Inside a robot's hollow forearm shaft, of 15.4 mm bore, runs a second shaft that drives the tool's last axis. Distances are from the rear face of its driving gear. That gear is 12 mm long; a 10 × 19 × 5 ball bearing follows at 13 mm, and another stands at 748. Next come a 25 mm spacer, a needle bearing's inner ring (10 mm bore, 778 to 791), a 1 mm shim and a bevel gear from 792. The shaft must end before the crossing axis at 813. Both gears have 10 mm splined bores. Torque peaks at 19 N·m and reverses; speed is 1,860 rpm in service and 2,500 at the motor's limit. It runs in grease. Yearly need: 300.

Whirling sets the diameter. Between its ball bearings the shaft is 735 mm long. At 12 mm diameter its first critical speed is about 2,700 rpm, above the motor's limit; at 10 mm all along it would be about 2,250 and fall below it. Twelve also leaves 1.7 mm of air inside the hollow shaft.

So I start from 12 mm bright bar in 42CrMo4 and turn only the ends down to 10 mm, which gives each ball bearing a shoulder. Involute splines of module 0.4 with 23 teeth carry the gears, and a short piece of ground journal centres each hub. A groove takes the ring that holds the driving gear.

The spline hob needs an 8.1 mm neck to run out. There 19 N·m gives 182 MPa of shear, so the necks meet the journals with a 0.8 mm radius and the shaft is induction-hardened from end to end. The journals are ground afterwards.

The part in FreeCAD (millimetres):

```python
"""Inner shaft, along z toward the bevel gear. The driving gear's rear face is at z = 212."""

import math
import FreeCAD as App
import Part
from FreeCAD import Vector

FOREARM = 1025
EDGE = 0.3  # lead-in chamfer
SLIP = 0.03
RUN = 0.1
BEARING_SEAT = 0.01
PRESSURE_ANGLE = 20
SPLINES, HUB_PILOT = {10: (0.4, 4)}, 1.5
NECK_RADIUS = 0.8  # on the 10 mm shafts, where the neck beside each spline meets the journal


def polar(radius, angle, z=0):
    return Vector(radius * math.cos(math.radians(angle)), radius * math.sin(math.radians(angle)), z)


def section(*points):
    """Edges of a half section through points (diameter, z)."""
    return Part.makePolygon([Vector(d / 2, 0, z) for d, z in points]).Edges


def involute(radius, base):
    angle = math.acos(min(1, base / radius))
    return math.tan(angle) - angle


def gear_outline(module, teeth, z):
    """Involute spur teeth, one of them on the x axis."""
    pitch = module * teeth / 2
    base, root, tip = pitch * math.cos(math.radians(PRESSURE_ANGLE)), pitch - 1.25 * module, pitch + module
    flank = [(r, math.degrees(math.pi / 2 / teeth + involute(pitch, base) - involute(r, base))) for r in (base, pitch, tip)]
    foot = flank[0][1]
    edges = []
    for k in range(teeth):
        turn = 360 * k / teeth
        rise = [polar(r, turn - angle, z) for r, angle in flank]
        fall = [polar(r, turn + angle, z) for r, angle in reversed(flank)]
        start, end = polar(root, turn - foot, z), polar(root, turn + foot, z)
        edges += [
            Part.makeLine(start, rise[0]),
            Part.Arc(*rise).toShape(),
            Part.Arc(rise[-1], polar(tip, turn, z), fall[0]).toShape(),
            Part.Arc(*fall).toShape(),
            Part.makeLine(fall[-1], end),
            Part.Arc(end, polar(root, turn + 180 / teeth, z), polar(root, turn + 360 / teeth - foot, z)).toShape(),
        ]
    return Part.Wire(edges)


def cut_teeth(shape, module, teeth, z0, z1):
    gear = Part.Face(gear_outline(module, teeth, z0)).extrude(Vector(0, 0, z1 - z0))
    gaps = Part.makeCylinder(module * (teeth / 2 + 2), z1 - z0, Vector(0, 0, z0)).cut(gear)
    return shape.cut(gaps)


BEARINGS = {"6800": (10, 19, 5)}
SMALL_SHAFT = 10
INNER_SHAFT = 12
SHIM = 1
CLIP_END = 3
CLIPS = {10: (9.6, 15, 1)}  # DIN 471: groove, outside, thickness
TURN_WHEEL_Y = 212
TURN_WHEEL_LENGTH = 12
CROSS_BEVEL_MOUNTING = 21  # from the apex to the hub's face
OUTER_START = TURN_WHEEL_Y + TURN_WHEEL_LENGTH + SHIM
INNER_BEARINGS = FOREARM - CROSS_BEVEL_MOUNTING - SHIM
INNER_RACE = 13
INNER_SPACER = 25
INNER_RACE_Y = INNER_BEARINGS - INNER_RACE
INNER_BALLS_Y = INNER_RACE_Y - INNER_SPACER - BEARINGS["6800"][2]
INNER_START = TURN_WHEEL_Y - CLIP_END
INNER_END = FOREARM - 11
SMALL_JOURNAL = SMALL_SHAFT + BEARING_SEAT

module, neck_length = SPLINES[SMALL_SHAFT]
teeth = round(SMALL_SHAFT / module) - 2
tip = SMALL_SHAFT - SLIP
neck = SMALL_SHAFT - 4.5 * module - RUN
groove, _, thickness = CLIPS[SMALL_SHAFT]
clip = TURN_WHEEL_Y - thickness - RUN

# a neck between each spline and the journals
z1 = OUTER_START - SHIM - HUB_PILOT
z0 = z1 - neck_length
z2 = INNER_BEARINGS + SHIM + HUB_PILOT
z3 = z2 + neck_length
journal_start = OUTER_START + 5


def neck_fillet(z, side):
    """Round corner between a neck and the journal's face at z; the neck lies on the given side."""
    centre = Vector(neck / 2 + NECK_RADIUS, 0, z + side * NECK_RADIUS)
    diagonal = NECK_RADIUS * math.sqrt(0.5)
    return Part.Arc(Vector(neck / 2, 0, centre.z),
                    centre + Vector(-diagonal, 0, -side * diagonal),
                    Vector(centre.x, 0, z)).toShape()


edges = section(
    (0, INNER_START),
    (tip - 2 * EDGE, INNER_START), (tip, INNER_START + EDGE),
    (tip, clip), (groove, clip), (groove, TURN_WHEEL_Y), (tip, TURN_WHEEL_Y),
    (tip, z0), (neck, z0), (neck, z1 - NECK_RADIUS),
)
edges.append(neck_fillet(z1, -1))
edges += section(
    (neck + 2 * NECK_RADIUS, z1), (SMALL_JOURNAL, z1), (SMALL_JOURNAL, journal_start),
    (INNER_SHAFT - 2 * EDGE, journal_start), (INNER_SHAFT, journal_start + EDGE),
    (INNER_SHAFT, INNER_BALLS_Y - EDGE), (INNER_SHAFT - 2 * EDGE, INNER_BALLS_Y),
    (SMALL_JOURNAL, INNER_BALLS_Y), (SMALL_JOURNAL, z2), (neck + 2 * NECK_RADIUS, z2),
)
edges.append(neck_fillet(z2, 1))
edges += section(
    (neck, z2 + NECK_RADIUS), (neck, z3), (tip, z3),
    (tip, INNER_END - EDGE), (tip - 2 * EDGE, INNER_END),
    (0, INNER_END), (0, INNER_START),
)

shaft = Part.Face(Part.Wire(edges)).revolve(Vector(0, 0, 0), Vector(0, 0, 1), 360)
shaft.rotate(Vector(0, 0, 0), Vector(0, 0, 1), 180 / teeth)  # the seam lies in a gap between teeth
shaft = cut_teeth(shaft, module, teeth, INNER_START, z0)
shaft = cut_teeth(shaft, module, teeth, z3, INNER_END)

result = shaft
Part.show(result)
```
